This is the upper contact of a 33 kV fuse cutout. It carries 100 A from a cable lug to the fuse cap, and must latch the cap yet let it slide out.

Datum: the spring seat on the fuse axis; x outward, y up.
- Cap: 22 mm nose with a 22° cone down to a 12 mm flat. It swings in from outside and below, and must lift the contact, then be centred.
- Spring: 30 mm outside, 71 N, pressing down on the seat.
- A steel arm, 8 mm thick, lies 21 mm above the seat and ends at x = 14.5. A 7 mm pin on the axis, with a 4 mm rivet, passes through it.
- Steel bracket, 8 mm thick: outer corner at x = −146.3, y = 33.3; its leg falls 5° outward, with the arm on top from 26.5 mm on. M10 square-necked bolt 38 mm and 5 mm rivet 55 mm from the corner. The other leg, at 131°, has M8 bolts at 16 and 44 mm and lug bolts at 80.5 and 117 mm.
- The cap end must follow 5 mm down. Outdoors.

One strip does all of it: conductor, moving contact and latch. At 35 x 1.5 mm it carries 1.9 A/mm², and 2.8 A/mm² beside the 11 mm square hole. Plain copper would soften and sag, so I take CuCr1Zr. It is pierced, embossed and bent while soft, aged to spring strength, then silvered.

The strip climbs over the arm and runs on as a loop, 51.5 mm high inside, which passes round the arm's end. The long loop lets the cap end move. A rib 1.2 mm high stiffens its top, and the rivet through 4.2 mm holes ties both legs together.

The front slopes at 45° as a ramp, with a 20 mm radius where it meets the flat so that the cap doesn't jam. The socket is a 5 mm high cone, 21 mm across its mouth. Its rim rides on the cap's own shallow cone, while its raised back centres the spring. The edges are broken by 0.25 mm.

The part in CadQuery (millimetres):

```python
"""Contact leaf."""

from math import atan2, cos, degrees, dist, radians, sin, tan
import cadquery as cq

HALF_V = 36
M8_HOLE = 8.4
M10_HOLE = 11
SQUARE, SQUARE_R = 11, 1  # holds the square neck of a DIN 603 M10 bolt
RIVET_HOLE = 5.4
SEAT = 55
INSULATOR_L = 387
BOLT_PITCH = 28
BAR_T, BAR_R = 8, 10
BRACKET_BEND = 49
BRACKET_KNEE = 30
BRACKET_TAIL = 102
TERMINAL_AT, SLOT_AT, SLOT_L = 87, 50.5, 24  # both take the bolt of an M10 cable lug
BOLT_X, RIVET_X = 38, 55
COPPER_T, COPPER_W, COPPER_R, LOOP_R, LEAF_EDGE = 1.5, 35, 3, 6, 0.25
RAMP_R = 20  # a round knee, so that the closing cap does not jam on it
LEAF_STEP, LEAF_ROOT = (16, 24.5), 68  # along the bracket
LOOP_H, LOOP_X, NOSE_Y, LEAF_HEEL, LEAF_END = 51.5, (-68, 28), 23.5, -19, (-28, -4)
SWAGE_X, SWAGE, SWAGE_H = -35, (44, 8), 1.2  # the rib pressed into the top of the loop
SOCKET_D, SOCKET_H = 11, 5
GUIDE_BORE = 4.2
PIVOT = (98, -65)
TUBE_X = 43
LATCH_Y = 494
ORIGIN, X_AXIS, Z_AXIS = (0, 0, 0), (1, 0, 0), (0, 0, 1)
UP, DOWN, OVER = (cq.Location(ORIGIN, X_AXIS, angle) for angle in (-90, 90, 180))


def at(frame, x=0, y=0, z=0):
    return (frame * cq.Location((x, y, z))).toTuple()[0]


def xy(frame, x, y, z=0):
    return at(frame, x, y, z)[:2]


UPPER = cq.Location(ORIGIN, Z_AXIS, HALF_V) * cq.Location((SEAT + INSULATOR_L, -BRACKET_KNEE, 0), Z_AXIS, BRACKET_BEND - 90)
LOWER = OVER * UPPER
HINGE = LOWER * OVER
HOLDER = cq.Location(at(HINGE, *PIVOT))
TUBE = HOLDER * cq.Location((TUBE_X, 0, 0))
LATCH = TUBE * cq.Location((0, LATCH_Y, 0))
ROOT = LATCH.inverse * UPPER  # the upper bracket, seen from the latch
TAIL = cq.Location(ORIGIN, Z_AXIS, 180 - BRACKET_BEND) * cq.Location((BRACKET_KNEE, 0, 0)) * DOWN  # the insulator's seat on a bracket
BOLT_PAIR = [(side * BOLT_PITCH / 2, 0) for side in (-1, 1)]
ARM_TOP = 2 * BAR_T
NOSE_X = LOOP_X[1] + LOOP_H - NOSE_Y
LEAF_PATH = [
    xy(TAIL, BRACKET_TAIL, 0, BAR_T),
    (BAR_T * tan(radians(BRACKET_BEND / 2)), BAR_T, BAR_R - COPPER_T),
    (LEAF_STEP[0], BAR_T, COPPER_R),
    (LEAF_STEP[1], ARM_TOP, COPPER_R),
    (LEAF_ROOT, ARM_TOP, COPPER_R),
]
LEAF_PATH = [(*xy(ROOT, x, y), *r) for x, y, *r in LEAF_PATH]
LEAF_PATH += [
    (LOOP_X[0], LOOP_H, COPPER_R),
    (LOOP_X[1], LOOP_H, LOOP_R),
    (NOSE_X, NOSE_Y, LOOP_R),
    (NOSE_X - NOSE_Y, 0, RAMP_R),
    (LEAF_HEEL, 0, COPPER_R),
    LEAF_END,
]


def outline(corners):
    """A polygon; a corner's third number is its radius."""
    wire = cq.Wire.makePolygon([cq.Vector(*corner[:2]) for corner in corners], close=True)
    for radius in {corner[2] for corner in corners if len(corner) == 3}:
        places = [corner[:2] for corner in corners if corner[2:] == (radius,)]
        wire = wire.fillet2D(radius, [v for v in wire.Vertices() if any(dist(v.toTuple()[:2], place) < 0.01 for place in places)])
    return wire


def headings(path):
    """The direction of each leg, in degrees."""
    return [degrees(atan2(b[1] - a[1], b[0] - a[0])) for a, b in zip(path, path[1:])]


def turns(path):
    """Degrees to the left at each corner."""
    legs = headings(path)
    return [0, *((b - a + 180) % 360 - 180 for a, b in zip(legs, legs[1:])), 0]


def strip(path, thickness):
    """The edge view of a bent strip."""
    legs = headings(path)
    face, back = [], []
    for (x, y, *radius), leg, turn in zip(path, [legs[0], *legs], turns(path)):
        across = radians(leg + 90 + turn / 2)
        width = thickness / cos(radians(turn / 2))
        face.append((x, y, *(r + thickness * (turn > 0) for r in radius)))
        back.append((x + width * cos(across), y + width * sin(across), *(r + thickness * (turn < 0) for r in radius)))
    return outline(face + back[::-1])


terminal_holes = (
    cq.Workplane(cq.Plane(ROOT * TAIL))
    .pushPoints(BOLT_PAIR)
    .circle(M8_HOLE / 2)
    .pushPoints([(SLOT_AT, 0)])
    .slot2D(SLOT_L, M10_HOLE)
    .pushPoints([(TERMINAL_AT, 0)])
    .circle(M10_HOLE / 2)
    .extrude(BAR_T + COPPER_T)
)

leg_sketch = (
    cq.Sketch()
    .push([(BOLT_X, 0)])
    .rect(SQUARE, SQUARE)
    .reset()
    .vertices()
    .fillet(SQUARE_R)
    .reset()
    .push([(RIVET_X, 0)])
    .circle(RIVET_HOLE / 2)
    .reset()
)
leg_holes = cq.Workplane(cq.Plane(ROOT * UP)).placeSketch(leg_sketch).extrude(ARM_TOP + COPPER_T)

leaf = (
    cq.Workplane("XY")
    .add(strip(LEAF_PATH, COPPER_T))
    .toPending()
    .extrude(COPPER_W)
    .translate((0, 0, -COPPER_W / 2))
)
ends = leaf.faces("%PLANE").sort(lambda face: face.Area())[:2]
leaf = leaf.faces("|Z").edges().add(ends.edges("|Z")).chamfer(LEAF_EDGE)
leaf = leaf.cut(terminal_holes).cut(leg_holes)

# the socket latches the cap and locates the spring
socket = cq.Workplane("ZX").circle(SOCKET_D / 2 + SOCKET_H).extrude(SOCKET_H, taper=45)
swage = (
    cq.Workplane("ZX", origin=(SWAGE_X, LOOP_H + COPPER_T, 0))
    .slot2D(*(size + 2 * SWAGE_H for size in SWAGE), 90)
    .extrude(SWAGE_H, taper=45)
)
leaf = leaf.union(socket).union(swage)
leaf = leaf.cut(socket.translate((0, -COPPER_T, 0))).cut(swage.translate((0, -COPPER_T, 0)))

guide = cq.Workplane("ZX").circle(GUIDE_BORE / 2).extrude(LOOP_H + 2 * COPPER_T)
leaf = leaf.cut(guide)

result = leaf
```
